The rear end of an actuator's motor sticks out of its plastic tube and needs a cover against lint and touch. The cover goes on by hand in one push on the assembly line, and comes off with a screwdriver.

Take the tube's end face as datum. The tube is 66 mm across there. A spigot of 62.4 mm stands 4 mm out from it, with two opposite barbs, each 24 mm wide and 0.65 mm high. Their crests start 1.7 mm from the datum, and their back flanks fall at 35° from the radial direction towards the tube.

The motor is 58 mm across up to 24 mm from the datum. It then steps to 47 mm, tapers to 29 mm at 33 mm, and ends in a 20 mm boss at 40 mm. It must not touch the cover. Yearly need: 200,000.

Polypropylene suits a snap that has to stretch and come off again. The cap is one moulding with 2 mm walls, 45.5 mm long, and follows the motor: a 65 mm cylinder, then a cone. Its inside ends at 43.5 mm, which leaves 3.5 mm behind the boss. The tightest place is the motor's step at 24 mm, where the gap is 0.5 mm.

The rim has an inner bead of 62.7 mm. The barbs measure 63.7 mm across, so each side must give 0.5 mm. The rim does this by going oval until its two free sides, which have 0.15 mm of play, meet the spigot, and then by stretching a little, under 1%. Because the bead is low and the plastic soft, it strips off the core and the mould needs no slides.

Behind the bead, the cap's flank lies 0.06 mm further out than the barb's. The barbs therefore pull the rim against the tube, and the cap does not rattle. The lip around the bead is 67 mm across. A notch in the rim, 7 mm wide and 1 mm high, takes the screwdriver.

The part in build123d (millimetres):

```python
"""Motor cap. The barbs' back flanks draw its rim against the tube; a screwdriver in the rim's notch, on the -Y side, levers it off."""

import math
from build123d import *

RIB_DRAFT = 0.5
PLAY = 0.15
CAP_LIP_D, CAP_LIP_L, CAP_D, CAP_SHOULDER, CAP_L = 67, 5, 65, 26.5, 45.5
CAP_CONE_D, CAP_TIP_D, CAP_CROWN, CAP_CORNER = 50, 21, 1.5, 6
CAP_WALL = 2
PRY_W = 7
PRY_H = 1
SNAP_ROOT_D = 62.4
SNAP_BARB = 0.65
SNAP_L = 4
SNAP_LEDGE = 1.7
SNAP_FLANK = 55
SNAP_PRELOAD = 0.06


def slope(length, angle=RIB_DRAFT):
    return length * math.tan(math.radians(angle))


def rect(u0, u1, v0, v1, corner=0):
    with BuildSketch() as sketch:
        with Locations(((u0 + u1) / 2, (v0 + v1) / 2)):
            Rectangle(abs(u1 - u0), abs(v1 - v0))
        if corner:
            fillet(sketch.vertices(), corner)
    return sketch.sketch


def outline(*points):
    """A closed outline through (u, v); (u, v, r) rounds that corner."""
    with BuildSketch() as sketch:
        add(Face(Wire.make_polygon([p[:2] for p in points])))
        for u, v, r in (p for p in points if len(p) == 3):
            fillet(sketch.vertices().sort_by_distance((u, v, 0))[0], r)
    return sketch.sketch


def drafted(profile, wide, narrow, plane=Plane.XY, angle=RIB_DRAFT, mode=Mode.ADD):
    """Extrudes a profile along the plane's normal from the level wide to the level narrow, with draft."""
    with BuildPart() as feature:
        extrude(profile, amount=abs(narrow - wide), dir=(0, 0, 1), taper=angle)
        if narrow < wide:
            mirror(about=Plane.XY, mode=Mode.REPLACE)
    add(feature.part.moved(plane.location * Pos(0, 0, wide)), mode=mode)


def turned(*points, at=Location(), mode=Mode.ADD):
    """Revolves an outline of (radius, z) about z."""
    with BuildPart() as feature:
        revolve(outline(*points).moved(Plane.XZ.location), Axis.Z)
    add(feature.part.moved(at), mode=mode)


def snap_flank(radius):
    """How far from the tube's end the barbs' back flank lies at that radius."""
    return SNAP_LEDGE - slope(SNAP_ROOT_D / 2 + SNAP_BARB - radius, 90 - SNAP_FLANK)


def cap_outside():
    lip, body, knee = CAP_LIP_D / 2, CAP_D / 2, CAP_L - CAP_CROWN
    return [(lip, 0), (lip - 0.1, CAP_LIP_L), (body, CAP_LIP_L + 0.8), (body - 0.3, CAP_SHOULDER, CAP_CORNER),
            (CAP_CONE_D / 2, CAP_SHOULDER, 1), (CAP_TIP_D / 2, knee, 3), (0, CAP_L)]


bead, groove, inside = SNAP_ROOT_D / 2 + PLAY, SNAP_ROOT_D / 2 + SNAP_BARB + 0.05, CAP_D / 2 - CAP_WALL
with BuildPart() as cap:
    turned(*cap_outside(), (0, CAP_L - CAP_WALL), (CAP_TIP_D / 2 - 1, CAP_L - CAP_CROWN - CAP_WALL, 1),
           (CAP_CONE_D / 2 - 1, CAP_SHOULDER - CAP_WALL, 1), (inside - 0.3, CAP_SHOULDER - CAP_WALL, CAP_CORNER - CAP_WALL),
           (inside, SNAP_L + 0.2), (groove, SNAP_L + 0.2), *[(r, snap_flank(r) + SNAP_PRELOAD) for r in (groove, bead)],
           (bead, 0.9), (groove, 0))
    drafted(rect(-PRY_W / 2, PRY_W / 2, -CAP_LIP_D, 0), 0, PRY_H, angle=5, mode=Mode.SUBTRACT)

result = cap.part
```
